- Holds 10 litres of spray liquid under a drone, with some air above; 300 a year.
- Datum: the machine's centre at the tank's top face; front is -y, heights count downward.
- Hung by four M5 threads at (±126, ±130) in the top face.
- Legs, 18 mm thick, pass at y = ±141: x = ±164 at the top, ±215 at 168 mm down.
- A battery tray slides 20 mm above the top. The body overhead reaches y = -178, and the filler must open in front of it.
- The filler's neck needs a 50 mm hole, the outlet's a 24 mm hole and a level probe a 12 mm hole.
- A pump sits on four M4 threads, 28 x 60 mm apart, on a flat face at the rear.
- The ground is 300 mm down; keep 120 mm free for outlet and hose.
- Vented; 0.06 bar in a 3 g landing.
- Pesticide, fertiliser, sun. It should drain fully and show its level.

At 300 a year a hollow body of this size suits rotational moulding: the mould is cheap, and brass inserts can be moulded in. HDPE resists the chemicals and, left natural, shows the level. It must be a UV-stabilised grade, since plain HDPE turns brittle in the sun. The wall is 2.8 mm.

The legs leave room between them, so the belly bulges to 406 mm there. Above the knee it holds about 7.7 litres and the tapering bottom adds about 4.5, which leaves air over 10 litres. The taper leads the liquid to a small floor with the outlet. On a level floor a film would stay, about 15 ml for each millimetre of depth, and more on level undersides of the lobes. So the floor falls by 3 degrees to the outlet from all sides, and the lobes' undersides fall by 13 degrees to the belly, like the spout's. The two falls cost less than 0.1 litre.

Outside, the floor stays level round the outlet, as a seat for the neck. The probe's hole is square to the sloping floor: its seat lies 1.7 mm above the outlet's and leans by 3 degrees, and the probe's designer is asked to place probe and seal to suit.

Four lobes carry the M5 inserts out toward the legs. The inserts are blind, and the wall closes round them, so no bolt makes a leak.

A spout reaches forward to the filler at y = -240. Its underside falls back by 13 degrees, so nothing stays in it. The rear slope is flat for the pump. A dished panel, 6 mm deep, stiffens the top.

The model, in build123d:

```python
"""Tank. z counts up from the ground: the top face, the brief's datum, is at z = 300."""

import functools
import math
from build123d import *

TANK_TOP, TANK_KNEE, TANK_FLOOR, TANK_WALL, TANK_EDGE, TANK_BLEND = 300, 218, 132, 2.8, 8, 20
TANK_PLAN = [(35, -180, 60), (106, -138, 60), (203, -40, 60), (203, 40, 60), (96, 156, 40)]  # half outline: x, y, corner radius
TANK_SOLE = [(18, -80, 30), (52, -60, 30), (84, -28, 30), (84, 16, 30), (42, 62, 26)]
TANK_FLARE, TANK_SUNK = 14, 2  # lobes and spout flare into an outline that lies just inside the belly
DISH, DISH_Y, DISH_DEPTH, DISH_SLOPE = (190, 120), 55, 6, 25
LOBE_X, LOBE_Y, LOBE_R, LOBE_ROOT = 126, 130, 16, 24
LOBE_FOOT, LOBE_RISE = 60, 13  # the lobes' undersides rise from the knee's height, this far fore and aft of the middle
NECK_Y, SPOUT_R, SPOUT_FLARE, SPOUT_UNDER, SPOUT_RISE, SPOUT_RUN, SPOUT_ROOT = -240, 43, 6, 262, 13, 100, 115
NECK_HOLE = 50
SUMP_Y = 18
SUMP_HOLE = 24
SUMP_SEAT, FLOOR_FALL = 15, 3  # radius of the outlet neck's level seat; round it the floor rises
INSERT_D = 9
INSERT_DEEP = 12
PUMP_UP = 0.6
PUMP_SCREWS = (14, 30)
SENSOR_AT = (36, -14)
SENSOR_HOLE = 12
DOWN = (Align.CENTER, Align.CENTER, Align.MAX)
FLIP = Rot(180, 0, 0)


def sin(angle):
    return math.sin(math.radians(angle))


def cos(angle):
    return math.cos(math.radians(angle))


def tan(angle):
    return math.tan(math.radians(angle))


CORNERS = ((-1, -1), (1, -1), (1, 1), (-1, 1))


def tank_outline(corners, inset):
    both = corners + [(-x, y, r) for x, y, r in reversed(corners)]
    with BuildSketch() as outline:
        Polygon(*[(x, y) for x, y, r in both], align=None)
        for x, y, r in both:
            fillet(outline.vertices().sort_by_distance((x, y, 0))[0], r)
        if inset:
            offset(amount=-inset)
    return outline.sketch


def blended(limbs, root, inset):
    """Limbs that flare into a root, as one smooth outline."""
    with BuildSketch() as outline:
        add([root, limbs])
        offset(amount=TANK_FLARE)
        offset(amount=-TANK_FLARE - inset)
    return outline.sketch


def tank_lobes(end):
    """The two lobes at the front (-1) or the rear (1)."""
    with BuildSketch() as lobes:
        for side in (-1, 1):
            SlotCenterPoint((side * (LOBE_X - LOBE_ROOT), end * (LOBE_Y - LOBE_ROOT)), (side * LOBE_X, end * LOBE_Y), 2 * LOBE_R)
    return lobes.sketch


def lobe_pair(end, core, inset):
    """Two lobes as a solid, with their root in the belly; the underside falls to the belly, so that they drain."""
    with BuildSketch() as root:
        add(core)
        with Locations((0, end * (LOBE_FOOT + 100))):
            Rectangle(500, 200, mode=Mode.INTERSECT)
        offset(amount=-TANK_FLARE)
        offset(amount=TANK_FLARE)
    pair_plan = blended(tank_lobes(end), root.sketch, inset)
    with BuildPart() as pair:
        extrude(Pos(0, 0, TANK_TOP - inset) * pair_plan, amount=100, dir=(0, 0, -1))
        split(bisect_by=Plane((0, end * LOBE_FOOT, TANK_KNEE), z_dir=(0, -end * sin(LOBE_RISE), cos(LOBE_RISE))).offset(inset))
        fillet(pair.faces().filter_by(lambda f: abs(f.normal_at().Z) > 0.5).edges(), TANK_EDGE - inset)
    return pair.part


def under_floor(inset):
    """What is cut away under the floor, so that it falls to the outlet from all sides. Inside, the fall reaches the outlet's hole."""
    seat, reach = SUMP_SEAT - inset, 150
    with BuildPart() as cut:
        with BuildSketch(Plane.XZ):
            Polygon((0, -10), (reach, -10), (reach, (reach - seat) * tan(FLOOR_FALL)), (0, -seat * tan(FLOOR_FALL)), align=None)
        revolve(axis=Axis.Z)
    return cut.part


def tank_spout():
    x, y = SPOUT_R * cos(SPOUT_FLARE), NECK_Y - SPOUT_R * sin(SPOUT_FLARE)
    root = (x + SPOUT_RUN * tan(SPOUT_FLARE), y + SPOUT_RUN)
    with BuildSketch() as spout:
        with BuildLine():
            ThreePointArc((-x, y), (0, NECK_Y - SPOUT_R), (x, y))
            Polyline((x, y), root, (-root[0], root[1]), (-x, y))
        make_face()
    return spout.sketch


@functools.cache
def tank_body(inset):
    """The tank as a solid, inset from its outside: belly, four corner lobes and spout."""
    top, knee, edge = TANK_TOP - inset, TANK_KNEE + inset / 2, TANK_EDGE - inset
    plan, sole, core = tank_outline(TANK_PLAN, inset), tank_outline(TANK_SOLE, inset / 3), tank_outline(TANK_PLAN, TANK_SUNK)
    with BuildSketch() as brow:
        add(core)
        with Locations((0, -SPOUT_ROOT)):
            Rectangle(180, 100, align=(Align.CENTER, Align.MAX), mode=Mode.INTERSECT)
        offset(amount=-TANK_FLARE)
        offset(amount=TANK_FLARE)
    spout_plan = blended(tank_spout(), brow.sketch, inset)
    lobes, floor_cut = [lobe_pair(end, core, inset) for end in (-1, 1)], under_floor(inset)
    with BuildPart() as belly:
        loft([Pos(0, 0, TANK_FLOOR + inset) * sole, Pos(0, 0, knee) * plan, Pos(0, 0, top) * plan], ruled=True)
        fillet(belly.faces().sort_by(Axis.Z)[0].edges(), TANK_BLEND - inset)
        fillet(belly.edges().filter_by_position(Axis.Z, knee - 0.1, knee + 0.1), TANK_BLEND - inset)
        fillet(belly.faces().sort_by(Axis.Z)[-1].edges(), edge)
        with Locations((0, SUMP_Y, TANK_FLOOR + inset)):
            add(floor_cut, mode=Mode.SUBTRACT)
    with BuildPart() as spout:
        extrude(Pos(0, 0, top) * spout_plan, amount=100, dir=(0, 0, -1))
        split(bisect_by=Plane((0, NECK_Y, SPOUT_UNDER), z_dir=(0, sin(SPOUT_RISE), cos(SPOUT_RISE))).offset(inset))
        fillet(spout.faces().filter_by(lambda f: abs(f.normal_at().Z) > 0.5).edges(), edge)
    with BuildPart() as body:
        add([belly.part, *lobes, spout.part])
        with BuildSketch(Plane.XY.offset(top)):  # a dished panel stiffens the top under the battery
            with Locations((0, DISH_Y)):
                RectangleRounded(*[size + 2 * inset * tan(DISH_SLOPE / 2) for size in DISH], 30)
        extrude(amount=-DISH_DEPTH, taper=90 - DISH_SLOPE, mode=Mode.SUBTRACT)
    return body.part


SLOPE_FOOT, SLOPE_HEAD = Vector(0, TANK_SOLE[-1][1], TANK_FLOOR), Vector(0, TANK_PLAN[-1][1], TANK_KNEE)
SLOPE = (SLOPE_HEAD - SLOPE_FOOT).normalized()
PUMP_FACE = Plane(SLOPE_FOOT + (SLOPE_HEAD - SLOPE_FOOT) * PUMP_UP, x_dir=SLOPE, z_dir=(0, SLOPE.Z, -SLOPE.Y)).location
PUMP_HOLES = [(sx * PUMP_SCREWS[0], sy * PUMP_SCREWS[1]) for sx, sy in CORNERS]
LOBES = [(sx * LOBE_X, sy * LOBE_Y) for sx, sy in CORNERS]
NECK, SUMP = Pos(0, NECK_Y, TANK_TOP), Pos(0, SUMP_Y, TANK_FLOOR) * FLIP  # z points out of the tank
SENSOR_RUN = Vector(SENSOR_AT[0], SENSOR_AT[1] - SUMP_Y, 0)  # from the outlet's axis
SENSOR_Z = TANK_FLOOR + (SENSOR_RUN.length - SUMP_SEAT) * tan(FLOOR_FALL)
SENSOR = Plane((*SENSOR_AT, SENSOR_Z), z_dir=SENSOR_RUN.normalized() * sin(FLOOR_FALL) - Vector(0, 0, cos(FLOOR_FALL))).location  # square to the sloping floor
TANK_OPENINGS = [(NECK, NECK_HOLE), (SUMP, SUMP_HOLE), (SENSOR, SENSOR_HOLE)]
TANK_INSERTS, PUMP_INSERTS = [Pos(x, y, TANK_TOP) for x, y in LOBES], [PUMP_FACE * Pos(x, y) for x, y in PUMP_HOLES]


def insert_boss(wall):
    """The room that an insert takes, and the wall that closes round it."""
    with BuildPart() as boss:
        with Locations((0, 0, -wall / 2)):
            Cylinder(INSERT_D / 2 + wall, INSERT_DEEP + wall / 2, align=DOWN)
        fillet(boss.faces().sort_by(Axis.Z)[0].edges(), 1 + wall)
    return boss.part


@functools.cache
def make_tank():
    outside, inside, boss, pocket = tank_body(0), tank_body(TANK_WALL), insert_boss(TANK_WALL), insert_boss(0)
    with BuildPart() as tank:
        add(outside)
        add(inside, mode=Mode.SUBTRACT)
        with Locations(*TANK_INSERTS, *PUMP_INSERTS):
            add(boss)
            add(pocket, mode=Mode.SUBTRACT)
        for place, d in TANK_OPENINGS:
            with Locations(place):
                Cylinder(d / 2, 3 * TANK_WALL, mode=Mode.SUBTRACT)
    return tank.part


result = make_tank()
```
